A rover's wheel needs a link that joins its motor shaft, its bearing housing and its spoke disc, sixty times a year. With the housing's outer face as zero and outboard positive, the housing is 60 mm across with a 47 mm bore and three M3 threads at 26.8 mm radius; inside stand a bearing, whose outer ring ends at -1 mm and must be kept in, a fixed 35 mm tube ending at 26 mm and a circlip 44.2 mm across reaching 0.5 mm; the 6 mm shaft, with a flat 2.5 mm off its axis, runs from 23 to 37 mm; and the 9.53 mm thick disc lies from 36.5 to 46 mm, with a 10 mm centre hole and a slot for a 4 mm pin 8.5 mm off the axis, clamped by an M5 hub cap. The motor gives 6 N m at its peak, and the wheel brings 170 N upward and 100 N sideways at 81 mm radius.

The bell should give the motor torque only, so the wheel's weight goes round the shaft into the housing. A 1 mm spigot and a 60 mm flange join it there, the spigot's end keeps the bearing's outer ring in, and a 42 mm body with a 2.5 mm wall reaches over the fixed tube. Its inside is 37 mm, opened to 45 mm near the flange for the circlip.

It is turned from aluminium 6061-T6 and then cross-drilled. The shaft enters a 24 mm nose for 10 mm. An M5 set screw bears on the flat and covers its whole width.

A 10 mm pilot centres the disc, and a pressed pin drives it: 6 N m at 8.5 mm is 706 N, or 56 MPa in the pin. The pilot ends 0.8 mm short of the disc's face, so the hub cap always clamps the plate before it meets the bell.

CAD program (OpenSCAD, mm):

```openscad
// Drive bell. Joins the hub shell to the motor's shaft, and carries the spoke disc on a pilot and a drive pin.
// z = 75 is the outer face of the hub shell, the bearing housing, and +z points outboard.

$fn = 96;
eps = 0.01;

LEAD_IN = 0.5;  // chamfer on seats, spigots and shaft ends
DISC_T = 9.53;
CLEAR_3 = 3.4;
HUB_BEARING = [35, 47, 7];  // 6807
DRUM_TO = 121;
DISC_FACE = DRUM_TO - DISC_T;
BELL_END = DRUM_TO - 0.8;  // the cap clamps the thinnest plate before it meets the bell
TUBE_NOSE_T = 3;
MOTOR_FACE = 98;
HUB_BEARINGS_AT = [42, 67];
SHELL_D = 60;
SHELL_TO = 75;
SHELL_SCREW_R = 26.8;
BELL_FLANGE_T = 4;
BELL_D = 42;
BELL_NOSE_D = 24;
BELL_NOSE_AT = 104;
BELL_SET_AT = 107.8;
DRIVE_SPIGOT_D = 10;
DRIVE_PIN_D = 4;
DRIVE_PIN_L = 12;
DRIVE_PIN_AT = [0, -8.5];
SHAFT_SET_D = 5;  // the set screw covers the whole flat of a motor's shaft
MOTOR_SHAFT_D = 6;
MOTOR_SHAFT_L = 14;

THIRDS = [0:120:359];

BELL_FLANGE_TOP = SHELL_TO + BELL_FLANGE_T;
TUBE_END = MOTOR_FACE + TUBE_NOSE_T;
CIRCLIP_AT = HUB_BEARINGS_AT[1] + HUB_BEARING[2];

spigot_r = (HUB_BEARING[1] - 0.04) / 2;
room_r = (HUB_BEARING[0] + 2) / 2;
pilot_r = (DRIVE_SPIGOT_D - 0.01) / 2;

// Goes down from the origin, and opens the face there.
module hole(d, depth) {
    translate([0, 0, -depth])
        cylinder(d = d, h = depth + eps);
}

// Half the section of the bell, as [radius, z].
module section() {
    polygon([
        [spigot_r - 1, CIRCLIP_AT],
        [spigot_r - 0.3, CIRCLIP_AT],
        [spigot_r, CIRCLIP_AT + 0.3],
        [spigot_r, SHELL_TO],
        [SHELL_D / 2, SHELL_TO],
        [SHELL_D / 2, BELL_FLANGE_TOP - LEAD_IN],
        [SHELL_D / 2 - LEAD_IN, BELL_FLANGE_TOP],
        [BELL_D / 2, BELL_FLANGE_TOP],
        [BELL_D / 2, BELL_NOSE_AT - 1],
        [BELL_D / 2 - 1, BELL_NOSE_AT],
        [BELL_NOSE_D / 2, BELL_NOSE_AT],
        [BELL_NOSE_D / 2, DISC_FACE],
        [pilot_r, DISC_FACE],
        [pilot_r, BELL_END - LEAD_IN],
        [pilot_r - LEAD_IN, BELL_END],
        [0, BELL_END],
        [0, TUBE_END + 1],
        [room_r, TUBE_END + 1],
        [room_r, SHELL_TO + 1.5],
        [spigot_r - 1, SHELL_TO + 1.5]
    ]);
}

difference() {
    rotate_extrude() section();

    // drive pin
    translate([DRIVE_PIN_AT[0], DRIVE_PIN_AT[1], DISC_FACE])
        hole(DRIVE_PIN_D - 0.02, DRIVE_PIN_L / 2 + 0.6);

    // motor shaft, and the bore through the pilot
    translate([0, 0, TUBE_END + 1]) rotate([180, 0, 0]) {
        hole(MOTOR_SHAFT_D + 0.02, MOTOR_FACE + MOTOR_SHAFT_L - TUBE_END - 0.5);
        hole(5, BELL_END - TUBE_END);
    }

    // shell screws
    for (a = THIRDS)
        rotate([0, 0, a + 30])
            translate([SHELL_SCREW_R, 0, BELL_FLANGE_TOP])
                hole(CLEAR_3, BELL_FLANGE_T + eps);

    // set screw
    translate([0, BELL_NOSE_D / 2, BELL_SET_AT])
        rotate([-90, 0, 0])
            hole(SHAFT_SET_D, BELL_NOSE_D / 2);
}
```
